We need a wheel for the second reduction of a servo, and it has to turn round a fixed turret. All heights are from the deck on which the turret stands.

- Turret, on the wheel's axis: 6.6 mm across up to 4.8, then a 6.4 mm cap up to 5.2.
- Driving pinion: hardened steel, module 0.3, 16 teeth, shift +0.2, 9.0 mm away, teeth from 1.75 to 3.85. A larger wheel lies below it, up to 1.75.
- On that same neighbouring axis: a 6.4 mm pinion from 3.9 up, and a 14.1 mm wheel from 7.7 up.
- Driven pinion, on the wheel's own axis: a ground spigot of 3.62 mm h5 reaches down from its teeth at 7.3 to 5.25.

The wheel passes on 82 mN·m at stall, at up to 2,470 rpm, in grease. Yearly need: 1,200.

The teeth must sit low, beside the turret, while the spigot can only be held above it. That makes the wheel a bell.

The 9.0 mm centres ask for 44 teeth with a shift of −0.2. The toothed rim runs from 2.05 to 3.6 mm, clear by 0.3 mm of the wheel below and of the 6.4 mm pinion above. Over it the body narrows to 9.4 mm, because the full 13.7 mm would strike that pinion. The hollow is 7.4 mm, 0.4 mm clear of the turret all round, and leaves a 1 mm skirt.

The roof is 1.95 mm thick, and its 3.6 mm H6 bore grips the spigot 0.007 to 0.020 mm tight. It ends at 7.3 mm, under the upper wheel.

I use free-cutting brass, which runs well against the hardened pinion. The outside and the seat are turned in one chucking so that they run true; the hollow and then the teeth follow.

CAD program (FreeCAD, mm):

```python
"""Second wheel. A bell that stands over the deck's turret.

The origin lies on the axis at the rim's lower face, 2.05 over the deck; the heights named _z count from the case's base, 23.6 under the deck.
"""

import math
import FreeCAD as App
import Part
from FreeCAD import Vector

lead_in = 0.3
stages = [(0.3, 12, 48, 0.35), (0.3, 16, 44, 0.2), (0.4, 11, 34, 0.4), (0.5, 10, 32, 0.4)]
wheels = [(module, wheel, -shift) for module, _, wheel, shift in stages]
backlash = {0.3: 0.012, 0.4: 0.01, 0.5: 0.01}  # off each tooth, by module
second_wheel_z, second_pinion_z, second_seat_d = (25.65, 27.2), (30.9, 33.2), 3.6
bell_d, bell_bore, bell_roof_z = 9.4, 7.4, 28.95


def tip_d(gear):
    module, teeth, shift = gear
    return module * (teeth + 2 + 2 * shift)


def polar(radius, degrees):
    return Vector(radius * math.cos(math.radians(degrees)), radius * math.sin(math.radians(degrees)), 0)


def teeth_outline(gear):
    """Involute teeth of 20 degrees with round roots, the first on +X."""
    module, teeth, shift = gear
    alpha, step = math.radians(20), 360 / teeth
    pitch_r = module * teeth / 2
    base_r, tip_r = pitch_r * math.cos(alpha), tip_d(gear) / 2
    bottom_r = tip_r - 2.25 * module
    start_r = max(base_r, bottom_r + 0.4 * module)
    thickness = module * (math.pi / 2 + 2 * shift * math.tan(alpha)) - backlash[module]

    def half(r):
        roll = math.acos(min(base_r / r, 1))
        return math.degrees(thickness / (2 * pitch_r) + math.tan(alpha) - alpha - math.tan(roll) + roll)

    middle_r = (start_r + tip_r) / 2
    tooth = [
        [(start_r, -half(start_r)), (middle_r, -half(middle_r)), (tip_r, -half(tip_r))],
        [(tip_r, -half(tip_r)), (tip_r, 0), (tip_r, half(tip_r))],
        [(tip_r, half(tip_r)), (middle_r, half(middle_r)), (start_r, half(start_r))],
        [(start_r, half(start_r)), (bottom_r, step / 2), (start_r, step - half(start_r))],
    ]
    edges = [
        Part.Arc(*[polar(r, angle + k * step) for r, angle in arc]).toShape()
        for k in range(teeth)
        for arc in tooth
    ]
    return Part.Face(Part.Wire(edges))


def edges_at(part, z):
    return [e for e in part.Edges if abs(e.BoundBox.ZMin - z) < 0.001 and abs(e.BoundBox.ZMax - z) < 0.001]


outline, low = teeth_outline(wheels[1]), second_wheel_z[0]
wheel = Part.makeCylinder(bell_d / 2, second_pinion_z[0] - low)
wheel = wheel.makeChamfer(lead_in, edges_at(wheel, second_pinion_z[0] - low))
wheel = wheel.fuse(outline.extrude(Vector(0, 0, second_wheel_z[1] - low))).removeSplitter()
wheel = wheel.cut(Part.makeCylinder(bell_bore / 2, bell_roof_z - low))
wheel = wheel.cut(Part.makeCylinder(second_seat_d / 2, second_pinion_z[0] - low + 2, Vector(0, 0, -1)))

result = wheel.removeSplitter()
Part.show(result)
```
